Please design the left one of two arms that reach forward from a column and carry an optical bench over a wafer. Measure from its rear face, its underside and its inner face, the one toward the bench.

The column's web, 15 mm thick, meets the rear face. Two M8 screws come through it, 15 mm from the inner face, at heights 14 and 46. The bench is a 15 mm plate between the arms, its underside at height 36. It has M4 threads in its edge at height 43.5, at 82.5, 219.5, 356.5 and 493.5 mm from the rear. The arm ends 558 mm from the rear, under a flat cap on two M4 screws: 9 mm from the inner face at height 65, and 31 mm at height 11.

Each arm carries about 100 N, centred 324 mm in front of the web. The outer face is in full view. Build rate: 50 a year.

Stiffness decides here, because a sagging bench tilts the light. I mill the arm from 6061 plate, 40 mm wide and 76 mm high, and anodise it.

Below the bench's level I cut a pocket from the inner face, 493 x 26 mm and 32 mm deep. It saves 1.1 kg and leaves an 8 mm skin, so the pocket does not show from outside. The rear 40 mm stays solid for the M8 threads, and the front 25 mm for the cap's.

The pocketed section keeps a second moment of about 1.0 million mm⁴. Under 100 N and its own 3.5 kg the tip sinks about 0.04 mm, a steady amount that alignment takes out.

The bench's screws go in from outside, in counterbores 22 mm deep, so that M4 x 25 screws reach through a 40 mm arm. A fine groove, 1 x 1 mm, runs along the outer face.

CAD program (OpenSCAD, mm):

```openscad
// Left bar. Its origin is in the middle of its width and length, on its underside; the rear face is at +Y, the inner face at +X.

$fn = 96;
eps = 0.01;

PITCH = [[4, 0.7], [8, 1.25]];
CLEARANCE = 4.5;  // for M4
CAP_HEAD = 7;     // across, for M4

// Sizes are the right bar's, which is mirrored at the end: [from, to] along each axis, X from the wafer's axis, Y from the cabinet's front, Z from the floor
SIDE_BAR_X = [125, 165];
SIDE_BAR_Y = [66, 624];
SIDE_BAR_Z = [1546, 1622];
SIDE_BAR_XM = (SIDE_BAR_X[0] + SIDE_BAR_X[1]) / 2;
SIDE_BAR_YM = (SIDE_BAR_Y[0] + SIDE_BAR_Y[1]) / 2;
SIDE_BAR_ZM = (SIDE_BAR_Z[0] + SIDE_BAR_Z[1]) / 2;
COLUMN_WEB_DY = 15;
BAR_CAP_DY = 4;
BED_Z = [1582, 1597];

// A box between two corners
module block(x, y, z) {
    translate([x[0], y[0], z[0]])
        cube([x[1] - x[0], y[1] - y[0], z[1] - z[0]]);
}

// A box with its edges along X rounded
module rounded_block(x, y, z, radius) {
    translate([x[0], y[0], z[0]])
        rotate([90, 0, 90])
            linear_extrude(x[1] - x[0])
                offset(r = radius) offset(delta = -radius)
                    square([y[1] - y[0], z[1] - z[0]]);
}

// Clearance hole and counterbore, up from the tapped face
module clear(grip, sink) {
    translate([0, 0, -eps])
        cylinder(d = CLEARANCE, h = grip + 2 * eps);
    translate([0, 0, grip])
        cylinder(d = CAP_HEAD + 1, h = sink + eps);
}

// Tapped hole, down from the tapped face: the thread runs two pitches past the tip and the drill two further
module tap(d, length, grip) {
    pitch = lookup(d, PITCH);
    depth = length - grip + 2 * pitch;
    translate([0, 0, -depth])
        cylinder(d = d, h = depth + eps);
    translate([0, 0, -depth - 2 * pitch])
        cylinder(d = d - pitch, h = depth + 2 * pitch);
}

module bed_screws() {
    for (k = [0:3])
        translate([SIDE_BAR_X[0], 336 + (k - 1.5) * 137, (BED_Z[0] + BED_Z[1]) / 2])
            rotate([0, 90, 0])
                clear(grip = 18, sink = 22);
}

module bar_bolts() {
    for (z = [1560, 1592])
        translate([140, SIDE_BAR_Y[1], z])
            rotate([-90, 0, 0])
                tap(8, length = 35, grip = COLUMN_WEB_DY);
}

module bar_cap_screws() {
    for (side = [-1, 1])
        translate([SIDE_BAR_XM + side * 11, SIDE_BAR_Y[0], SIDE_BAR_ZM - side * 27])
            rotate([90, 0, 0])
                tap(4, length = 10, grip = BAR_CAP_DY);
}

module right_bar() {
    translate([-SIDE_BAR_XM, -SIDE_BAR_YM, -SIDE_BAR_Z[0]])
        difference() {
            block(SIDE_BAR_X, SIDE_BAR_Y, SIDE_BAR_Z);
            // lightened from the inside
            rounded_block(
                [SIDE_BAR_X[0] - eps, SIDE_BAR_X[1] - 8],
                [SIDE_BAR_Y[0] + 25, SIDE_BAR_Y[1] - 40],
                [SIDE_BAR_Z[0] + 6, BED_Z[0] - 4],
                6
            );
            block(
                [SIDE_BAR_X[1] - 1, SIDE_BAR_X[1] + eps],
                [SIDE_BAR_Y[0] - eps, SIDE_BAR_Y[1] + eps],
                [1611 - 0.5, 1611 + 0.5]
            );
            bed_screws();
            bar_bolts();
            bar_cap_screws();
        }
}

mirror([1, 0, 0])
    right_bar();
```
